Four beams, one on each side of both yokes, squeeze a transformer's laminated core, hold its coils endwise and carry all 3.9 t when it is lifted. From the middle of the beam's back, which lies on the insulated yoke (1218 mm long, 250 mm high), M20 studs pass at ±650 mm along and ±60 mm up; upright M20 tie rods pass 52 mm out at ±242 mm and foot bolts at 0 and ±484 mm; M12 bolts for lead supports and tank ties pass 52 mm out at ±310 and ±660 mm, and two M10 bolts enter from above 65 mm out at −404 and −564 mm. Posts round the tie rods, and ribs between the flanges' edges at the coil blocks (±100, ±385 and ±585 mm), are welded in afterwards. Coil blocks 70 mm deep press on it from 7.5 mm out, copper leads rise 94 mm out, and the tank is 1520 mm long inside; everything stands in hot ester, and 600 are needed a year.

The beam must be stiff, flat against the yoke, and offer ledges for blocks and bolts. A steel channel has all three. No standard rolled one measures 230 × 85 × 10 mm, so I weld it from 10 mm plate, a 230 mm web and two 75 mm flanges, 1380 mm long, with full-penetration seams ground flush outside, then straighten and drill it. It stays bare, since the fluid keeps rust off.

The four 22 mm stud holes lie at ±650 mm, beyond the yoke's end at 609 mm, so no hole interrupts the flux. The 85 mm flanges carry the full 70 mm of a coil block and stop 9 mm short of the leads.

When lifted, each lower beam bears half the weight, 19 kN, at three legs. An outer leg hangs 242 mm beyond its tie rod: 6.3 kN × 0.242 m = 1.5 kN m. With the rod's holes taken out, the section gives 200 cm³, hence about 8 MPa. The flanges need help, though: a tie rod's 9.6 kN pulls 42 mm from the web, which would put some 210 MPa into a 114 mm width of bare flange. So the posts welded in round the rods lead that pull into the web, and the ribs at the coil blocks join the flanges' edges.

Five 22 mm holes and four of 13.5 mm pass through both flanges, and two M10 threads are in one. All four beams are drilled alike, so one part serves every place.

The model, in CadQuery:

```python
"""Yoke clamp. Its origin is the middle of its back; x runs along it, y up and z outward from the yoke."""

import cadquery as cq

CLEAR = {4: 4.5, 5: 5.5, 6: 6.6, 8: 9, 10: 11, 12: 13.5, 16: 18, 20: 22}
PACKETS = ((250, 35), (230, 60), (200, 83), (160, 102), (110, 117))  # strip width, and depth from the middle
CORE_HALF = PACKETS[-1][1]
LEG_PITCH = 484
LINER_T = 6
CLAMP, CLAMP_T, CLAMP_X = (1380, 230, 85), 10, CORE_HALF + LINER_T
YOKE_BOLT_Y = 650
YOKE_BOLT_PITCH = 120
TIE_ROD_X = 175
ARM_Y = 660
BAR_CLEAT_Y = 310
LEAD_CLEAT_BOLTS = 160
LEAD_BOLT_X = 188
BOTH = (-1, 1)


def row(count, pitch, middle=0):
    return [middle + (k - (count - 1) / 2) * pitch for k in range(count)]


def channel(long, high, flange, thick):
    """A channel with its back on z = 0."""
    half = [(high / 2, 0), (high / 2, flange), (high / 2 - thick, flange), (high / 2 - thick, thick)]
    points = half + [(-v, w) for v, w in half[::-1]]
    return cq.Workplane("YZ").polyline(points).close().extrude(long / 2, both=True)


LEG_YS = row(3, LEG_PITCH)

long, high, flange = CLAMP
yoke_bolts = (
    cq.Workplane("XY")
    .rarray(2 * YOKE_BOLT_Y, YOKE_BOLT_PITCH, 2, 2)
    .circle(CLEAR[20] / 2)
    .extrude(flange, both=True)
)
tie_rods = (
    cq.Workplane("XZ")
    .pushPoints([(u, TIE_ROD_X - CLAMP_X) for u in row(5, LEG_PITCH / 2)])
    .circle(CLEAR[20] / 2)
    .extrude(high, both=True)
)
cleat_bolts = (
    cq.Workplane("XZ")
    .pushPoints([(s * u, TIE_ROD_X - CLAMP_X) for s in BOTH for u in (ARM_Y, BAR_CLEAT_Y)])
    .circle(CLEAR[12] / 2)
    .extrude(high, both=True)
)
# through the +Y flange only
lead_bolts = (
    cq.Workplane("XZ")
    .pushPoints([(u, LEAD_BOLT_X - CLAMP_X) for u in row(2, LEAD_CLEAT_BOLTS, LEG_YS[0])])
    .circle(10 / 2)
    .extrude(-high)
)

clamp = (
    channel(long, high, flange, CLAMP_T)
    .cut(yoke_bolts)
    .cut(tie_rods)
    .cut(cleat_bolts)
    .cut(lead_bolts)
)

result = clamp
```
